We need the side plate of a robot wrist's centre link, 40 a year. Two plates face each other and join two pivots 90 mm apart.

Datum: the plate's inner face and the line through both pivots.
- Each pivot runs in a flanged bush, 8 mm outside, with 3 mm of body beyond a 12 mm flange that lies on the inner face.
- Two webs, 4 mm thick and 56 mm long, stand against the inner face, 10 mm either side of the line, centred between the pivots. Join the plate to them.
- Round each pivot a gear's back turns from 6.4 mm radius outward and reaches 0.8 mm past the inner face; towards the webs it comes at most 8.75 mm past the pivot. A ball on it, at 9.5 mm radius, reaches 1.25 mm past; it swings on the side away from the webs, and up to 2 mm past the pivot towards them.
- The link tilts sideways about an axis that runs across the plate, parallel to it, and meets the pivot's axis 18 mm inside the inner face. At 46° the plate's end is the stop, on a conical bay in a floor 22.5 mm from that tilt axis: 1,250 N.

Each pivot carries up to 1,120 N, and the link is twisted by 19 N m. Indoors, greased pivots.

The plate is milled from 7075: light, and strong enough for a metal stop. It is 3 mm thick, the length of the bush's body, and both seats are reamed in one set-up so that the pivots stay parallel.

The middle is 26 mm wide, 1 mm past the webs' outer faces. A 12 × 50 mm window saves about 5 g. Beside it, at a screw hole, about 21 mm² of metal remains, so 1,120 N gives about 53 MPa. Six countersunk M2.5 screws, three to a web at 17 mm pitch, resist the twist that pries at the joint.

The inner face is relieved at both ends: 1 mm deep for the gear's back, leaving a 12.2 mm boss under the bush's flange, and 1.4 mm deep where the ball passes. That leaves 0.2 and 0.15 mm of air.

The ends are rounded at 10.5 mm about the pivots. At 46° the outer edge, with its 0.6 mm chamfer, stays 0.5 mm off the floor, so the bay's cone takes the blow.

The model, in CadQuery:

```python
"""Link plate."""

import math
import cadquery as cq

SPAN = 90
LEAD_IN = 0.3
CLEAR = {2: 2.2, 2.5: 2.7, 3: 3.4, 4: 4.5}  # ISO 273 clearance holes
SINK = 2.24  # ISO 10642 head, in diameters
PIVOT_BUSH = (6, 8, 4, 12, 1)  # PTFE-lined: bore, outside, width, flange, its width; bears 2500 N, gets 1120 at peak torque
TIGHT = 0.01
PLATE_T, PLATE_W, PLATE_END_R, PLATE_EDGE = 3, 26, 10.5, 0.6
PLATE_WINDOW = (12, 50, 4)
PLATE_RELIEFS = [(1, 10.4, 6.1), (1.4, 2.5, 7.5)]  # depth, reach past the pivot, and the boss left: room for the side gears' backs and for the wires' balls
WEB_X = 10
WEB_L = 56
WEB_PITCH = 17
WEB_SCREW_D = 2.5  # the hand's torque twists the link and pries at these screws


def polar(r, angle):
    return r * math.cos(math.radians(angle)), r * math.sin(math.radians(angle))


PIVOT_SEAT = PIVOT_BUSH[1] - TIGHT
PIVOTS = [(0, -SPAN / 2), (0, SPAN / 2)]
PLATE_BOLTS = [(x, y) for x in (WEB_X, -WEB_X) for y in (-WEB_PITCH, 0, WEB_PITCH)]


def plate_outline():
    lean = math.degrees(math.atan2(PLATE_W / 2, (SPAN - WEB_L) / 2) - math.asin(PLATE_END_R / math.hypot(PLATE_W / 2, (SPAN - WEB_L) / 2)))
    x, y = polar(PLATE_END_R, lean)
    return (
        cq.Workplane("XY")
        .moveTo(x, -SPAN / 2 - y)
        .lineTo(PLATE_W / 2, -WEB_L / 2)
        .lineTo(PLATE_W / 2, WEB_L / 2)
        .lineTo(x, SPAN / 2 + y)
        .threePointArc((0, SPAN / 2 + PLATE_END_R), (-x, SPAN / 2 + y))
        .lineTo(-PLATE_W / 2, WEB_L / 2)
        .lineTo(-PLATE_W / 2, -WEB_L / 2)
        .lineTo(-x, -SPAN / 2 - y)
        .threePointArc((0, -SPAN / 2 - PLATE_END_R), (x, -SPAN / 2 - y))
        .close()
    )


def plate_reliefs(depth, reach, boss):
    y = (SPAN + PLATE_W) / 2 - reach
    bosses = cq.Workplane("XY").pushPoints(PIVOTS).circle(boss).extrude(depth)
    return cq.Workplane("XY").pushPoints([(0, -y), (0, y)]).rect(PLATE_W, PLATE_W).extrude(depth).cut(bosses)


def make_link_plate():
    length, width, corner = PLATE_WINDOW[1], PLATE_WINDOW[0], PLATE_WINDOW[2]
    window = cq.Workplane("XY").rect(width, length).extrude(PLATE_T).edges("|Z").fillet(corner)
    plate = plate_outline().extrude(PLATE_T).cut(window)
    plate = plate.faces(">Z").edges().chamfer(PLATE_EDGE)
    for depth, reach, boss in PLATE_RELIEFS:
        plate = plate.cut(plate_reliefs(depth, reach, boss))
    return (
        plate
        .faces("<Z").workplane(origin=(0, 0, 0))
        .pushPoints(PIVOTS)
        .cskHole(PIVOT_SEAT, PIVOT_SEAT + 2 * LEAD_IN, 90)
        .faces(">Z").workplane(origin=(0, 0, PLATE_T))
        .pushPoints(PLATE_BOLTS)
        .cskHole(CLEAR[WEB_SCREW_D], SINK * WEB_SCREW_D, 90)
    )


result = make_link_plate()
```
